The camera of a guide robot looks out through a hole in a dark plastic visor. One part has to frame that hole and carry the window. Depths are from the visor's outer face.

- Visor: 2 mm thick polycarbonate with a 50 mm hole, in the middle of a flat about 78 mm across. No screws may show.
- Window: a glass disc, 44 mm across and 2 mm thick, which should lie below the frame's front so that a cleaning cloth or a bag does not catch it.
- Camera: its lens tube is 36 mm across and ends 4.6 mm behind the visor's face. The frame must neither touch it nor narrow its view to less than its own width.
- The frame is the face's most visible detail and is seen from 1 m.
- Dry indoor air, wiped weekly.
- 60 a year.

A visible round frame with a glass seat is a lathe part. I turn it from 6061 aluminium and anodise it, which gives an even surface that stands wiping.

The flange is 70 mm across, inside the visor's 78 mm flat, and 4 mm thick, with its outer edge sloped back. It is glued to the visor, so no screw shows. Behind it a barrel of 49.8 mm centres the ring in the 50 mm hole. The barrel is 6 mm long, passes the 2 mm visor and just overlaps the lens tube. Its 40 mm bore keeps 2 mm off that tube all round.

The glass drops in from the front into a 44.2 mm recess and rests on a ledge about 2 mm wide, where it is glued. Its face then lies 2 mm below the ring's front. The recess opens outward at its mouth, so a cloth reaches the edge of the glass.

CAD program (CadQuery, mm):

```python
"""Lens ring."""

import cadquery as cq

LEAD = 0.5
LENS_RING_D = 70
LENS_HOLE = 50
GLASS_D = 44

LENS_FLANGE_T = 4
LENS_BARREL_L = 6
LENS_BORE = 40


def lens_profile():
    r, barrel = LENS_RING_D / 2, LENS_HOLE / 2 - 0.1
    return [(LENS_BORE / 2, -LENS_BARREL_L), (barrel - LEAD, -LENS_BARREL_L), (barrel, LEAD - LENS_BARREL_L), (barrel, 0), (r, 0), (r, 1.5), (r - 5, LENS_FLANGE_T),
            (GLASS_D / 2 + 2, LENS_FLANGE_T), (GLASS_D / 2 + 0.1, LENS_FLANGE_T - 1), (GLASS_D / 2 + 0.1, 0), (LENS_BORE / 2, 0)]


result = cq.Workplane("XZ").polyline(lens_profile()).close().revolve(360, (0, 0, 0), (0, 1, 0))
```
